A gearmotor hangs on its driven shaft, and a short link stops it from turning with it. Please design the link, for 3,000 units a year.

At one end it holds a spherical bearing whose outer race is 19 mm in diameter and 6 mm wide. The ball is 9 mm wide and is bolted against the flat face of a torque arm, so that face lies 4.5 mm from the ball's centre. At the other end, 40 mm away, the link goes over an M8 stud on the machine's frame. It pushes and pulls with up to 760 N as the drive reverses. It must turn freely on the ball and tilt 2 degrees each way without touching the arm, even when it is turned over it. It gets wet, and hands come near it.

The tilt sets the thickness. Round the race, a boss 23 mm across is 7 mm thick and clears the arm's face by 1 mm. There 2 degrees moves the edge by 11.5 x sin 2° = 0.4 mm, and 0.6 mm remains. The tail's end is 49 mm from the ball's centre and moves 49 x sin 2° = 1.7 mm. At 7 mm thick that is 0.7 mm more than the gap, and the tail would strike the arm when the link is turned over it. So all but the boss is 1 mm lower on both faces, 5 mm thick; its gap is 2 mm, and 0.3 mm remains at the tail.

The race is pressed into an 18.97 mm bore with 5 mm of steel round it, 2 mm where the boss stands out, and sits 0.5 mm below the boss's faces. The tail is 18 mm across with an 8.5 mm hole for the stud. Its section beside the hole is the weakest: 760 N over about 46 mm² is 17 MPa. The shank is 12 mm wide and runs into both ends with 8 mm radii.

So strength is ample in C45, and the shape can be milled from plate, from both faces. For the hands, all outer edges are rounded at 1.5 mm and the boss's are chamfered at 0.5 mm, and zinc plating keeps off rust.

CAD program (build123d, mm):

```python
"""Rod end."""

from build123d import *

PRESS = 0.03
ROD_EYE_D = 29
ROD_T = 7  # at the boss round the race
ROD_BOSS_D = 23
ROD_SHANK_T = 5  # all but the boss, so that the tail clears the torque arm when the link tilts
ROD_L = 40
ROD_TAIL_D = 18
ROD_TAIL_HOLE = 8.5
ROD_EDGE = 1.5
ROD_WAIST = 12
ROD_BLEND = 8
BALL_RACE_D = 19


def contour(start, *steps, datum=0):
    """Corners (radius, z) of a turned surface. A step is its diameter, its end, and the chamfers at its start and end (negative in a bore)."""
    points = []
    for d, end, first, last in steps:
        points += [(d / 2 - first, start), (d / 2, start + abs(first))] if first else [(d / 2, start)]
        points += [(d / 2, end - abs(last)), (d / 2 - last, end)] if last else [(d / 2, end)]
        start = end
    return list(dict.fromkeys((round(r, 9), round(z - datum, 9)) for r, z in points))


def half_section(outside, inside=None):
    """The face that is revolved about z."""
    inside = inside or [(0, outside[0][1]), (0, outside[-1][1])]
    with BuildSketch(Plane.XZ) as section:
        Polygon(*outside, *inside[::-1], align=None)
    return section.sketch


def rod_outline():
    with BuildSketch() as outline:
        Circle(ROD_EYE_D / 2)
        Rectangle(ROD_L, ROD_WAIST, align=(Align.MIN, Align.CENTER))
        with Locations((ROD_L, 0)):
            Circle(ROD_TAIL_D / 2)
        fillet([v for v in outline.vertices() if abs(v.Y) > 1], ROD_BLEND)
    return outline.sketch


with BuildPart() as link:
    extrude(rod_outline(), amount=ROD_SHANK_T / 2, both=True)
    fillet(link.edges().filter_by(Plane.XY), ROD_EDGE)
    revolve(half_section(contour(-ROD_T / 2, (ROD_BOSS_D, ROD_T / 2, 0.5, 0.5))), axis=Axis.Z)
    revolve(half_section(contour(-ROD_T / 2, (BALL_RACE_D - PRESS, ROD_T / 2, -0.3, -0.3))), axis=Axis.Z, mode=Mode.SUBTRACT)
    with Locations((ROD_L, 0)):
        Cylinder(ROD_TAIL_HOLE / 2, ROD_T, mode=Mode.SUBTRACT)

result = link.part
```
